A light spring feeds staples along a rail, and this small slider passes its force on to the last one. It should be easy to see through a slot in the dark steel roof above, because it shows how many staples are left.

It runs in a groove 6.2 mm wide whose front corners have a 1.6 mm radius. Heights count from the groove's floor. The roof is at 8.8 mm and the staples' crowns lie between 8.0 and 8.6. A wall 6.9 mm high closes the groove, 2.6 mm short of where the last staple has to be pressed.

A guide wire 2.5 mm in diameter runs lengthwise at height 4. Its head, 3.6 mm in diameter and 1.2 mm thick, must hold the slider captive without touching the wall; in use its front stands 0.7 mm behind the wall. The spring, 5.9 mm outside, pushes from behind with 2.8 N at most. Ten a year.

The last staple lies beyond the groove's end wall, so a plain block would stop short of it. I give the slider a finger 2.6 mm long and 1.5 mm thick at the top. Its underside is at 7.1 mm and passes over the wall with 0.2 mm to spare. The body behind it meets the wall and ends the stroke.

Brass slides well on steel, mills cleanly at this size and shows up bright in the slot. The slider is 7 mm long, 6 mm wide and 8.6 mm high, level with the crowns' tops and 0.2 mm under the roof. The body's front corners are cut back to clear the groove's radii. The cut runs 1.6 mm back along each side, as far as the radius does. At 1.1 mm it would clear the radii by only 0.02 mm a side, against 0.1 mm of side play, and a slider off the middle would touch one up to 0.5 mm before the wall.

A 2.7 mm hole runs on the guide wire. In front it opens to 3.9 mm for a depth of 2.5 mm, so the wire's head lies inside. With the body at the wall, 0.6 mm is left behind the head, so the head doesn't end the stroke early.

CAD program (CadQuery, mm):

```python
"""Pusher."""

import cadquery as cq

EDGE = 0.5
STAPLE_LEG = 8
STAPLE_WIRE = 0.6
CORE_H = STAPLE_LEG
TRACK_W = 6.2
TRACK_R = 1.6
PUSHER_L, PUSHER_W, PUSHER_H, PUSHER_BEVEL = 7, 6, CORE_H + STAPLE_WIRE, 0.2
FINGER_L, FINGER_T = 2.6, 1.5  # the pusher's finger reaches over the end wall, and presses on the last staple
SPRING_GUIDE_D = 2.5
SPRING_GUIDE_HEAD = (3.6, 1.2)
SPRING_GUIDE_Z = 4
POINT = 0.3  # a drill's point, in diameters
HEAD_HOLE_D, HEAD_HOLE_DEPTH = SPRING_GUIDE_HEAD[0] + 0.3, 2.5

PUSHER_BODY = [
    (-PUSHER_L, PUSHER_W / 2),
    (-FINGER_L - TRACK_R, PUSHER_W / 2),
    (-FINGER_L, TRACK_W / 2 - TRACK_R),
    (-FINGER_L, -TRACK_W / 2 + TRACK_R),
    (-FINGER_L - TRACK_R, -PUSHER_W / 2),
    (-PUSHER_L, -PUSHER_W / 2),
]  # cut back as far as the groove's round corners run, to clear them off the middle too

body = cq.Workplane("XY").polyline(PUSHER_BODY).close().extrude(PUSHER_H - FINGER_T)

finger = (
    cq.Workplane("XY", origin=(-PUSHER_L, 0, PUSHER_H - FINGER_T))
    .box(PUSHER_L, PUSHER_W, FINGER_T, centered=(False, True, False))
    .edges("|Z and >X")
    .fillet(EDGE)
    .faces(">Z")
    .chamfer(PUSHER_BEVEL)
)

head = (
    cq.Workplane("XY", origin=(-FINGER_L, 0, SPRING_GUIDE_Z))
    .polyline([
        (0, 0),
        (0, HEAD_HOLE_D / 2),
        (-HEAD_HOLE_DEPTH, HEAD_HOLE_D / 2),
        (-HEAD_HOLE_DEPTH - POINT * HEAD_HOLE_D, 0),
    ])
    .close()
    .revolve(360, (0, 0, 0), (1, 0, 0))
)

guide = (
    cq.Workplane("YZ", origin=(-PUSHER_L, 0, SPRING_GUIDE_Z))
    .circle((SPRING_GUIDE_D + 0.2) / 2)
    .extrude(PUSHER_L - FINGER_L - HEAD_HOLE_DEPTH)
)

result = body.union(finger).cut(head).cut(guide)
```
